- Purpose: let water and leaves up into a pool robot's filter basket, and shut when the pump stops so that the dirt stays in.
- Datum: a line of four pegs on a flat, level seat, at -60, -20, 20 and 60 mm along it. Each peg is 3.6 mm thick for 2.5 mm of height, with a 4.05 mm tapered head above.
- Opening: 138.4 mm long, centred on the pegs, and from 7.2 to 23.2 mm in front of them.
- Room: a wall 4.5 mm behind the pegs, another 39 mm in front of them, and 182 mm between ribs along the line. From 6 mm above the seat upward, filter panels stand 9.4 mm out from both walls; they lift out for cleaning.
- Motion: up to 70° with a gentle stream; back by its own weight and springiness.
- It must come off by hand for cleaning, and stand chlorine, sunlight and 55 °C.
- 40,000 a year.

The stream is gentle, so a separate hinge with a pin would risk jamming on sand. I mould leaf and hinge in one piece of silicone, which stays supple in chlorinated water.

- The sheet is 144 x 30 x 2.5 mm. It covers the opening and overlaps it by 2.8 mm at both ends and along the front.
- A groove in the top leaves a web 0.7 mm thick and 3 mm wide, 6.5 mm in front of the pegs. The leaf bends there and stays flat elsewhere. The groove's flanks lean out by 30°, which makes room for the leaf to fold up. About 0.2 kPa should lift it fully, an estimate still to be tested.
- Four 3.2 mm holes stretch over the 3.6 mm pegs. Their heads hold the strip, and it pulls off by hand once the filter panel above the pegs is out.
- The underside is plain and is pressed against the flat half of the mould, so no flash line crosses the sealing face.

The part in build123d (millimetres):

```python
"""Intake flap. It lifts on its thin web with the stream, and falls shut when the pump stops.

The origin is the middle of the underside, 11 mm in front of the line of pegs; the front faces -y, and z is up.
FLAP_Y, FLAP_PEG_Y and FLAP_HINGE_Y are distances from the robot's middle.
"""

from math import radians, tan
from build123d import *

DRAFT = 0.7
FLAP, FLAP_Y, FLAP_HOLE, FLAP_PEGS, FLAP_PEG_Y = (144, 30, 2.5), 76, 3.2, (-60, -20, 20, 60), 65
FLAP_HINGE_Y = 71.5
FLAP_WEB = (3, 0.7)
X, Y, Z = Vector(1, 0, 0), Vector(0, 1, 0), Vector(0, 0, 1)
CUT = Mode.SUBTRACT


def lean(length, draft=DRAFT):
    return length * tan(radians(draft))


def pad(at, way, size, length, r=0, draft=DRAFT):
    """A drafted block or pocket, size wide at its root; its first size lies along x (along y if it points along x)."""
    plane = Plane(at, x_dir=Y if abs(Vector(way).X) > 0.5 else X, z_dir=way)
    wires = []
    for run in (0, length):
        less = lean(run, draft)
        wire = Wire.make_rect(size[0] - 2 * less, size[1] - 2 * less)
        wires.append(plane.offset(run) * (wire.fillet_2d(r - less, wire.vertices()) if r else wire))
    return Solid.make_loft(wires, ruled=True)


hinge_y, (wide, thin) = FLAP_Y - FLAP_HINGE_Y, FLAP_WEB
with BuildPart() as flap:
    with BuildSketch():
        RectangleRounded(*FLAP[:2], 3)
        with Locations([(x, FLAP_Y - FLAP_PEG_Y) for x in FLAP_PEGS]):
            Circle(FLAP_HOLE / 2, mode=CUT)
    extrude(amount=FLAP[2])
    add(pad((0, hinge_y, thin), Z, (FLAP[0] + 2, wide), FLAP[2], 0, -30), mode=CUT)

result = flap.part
```
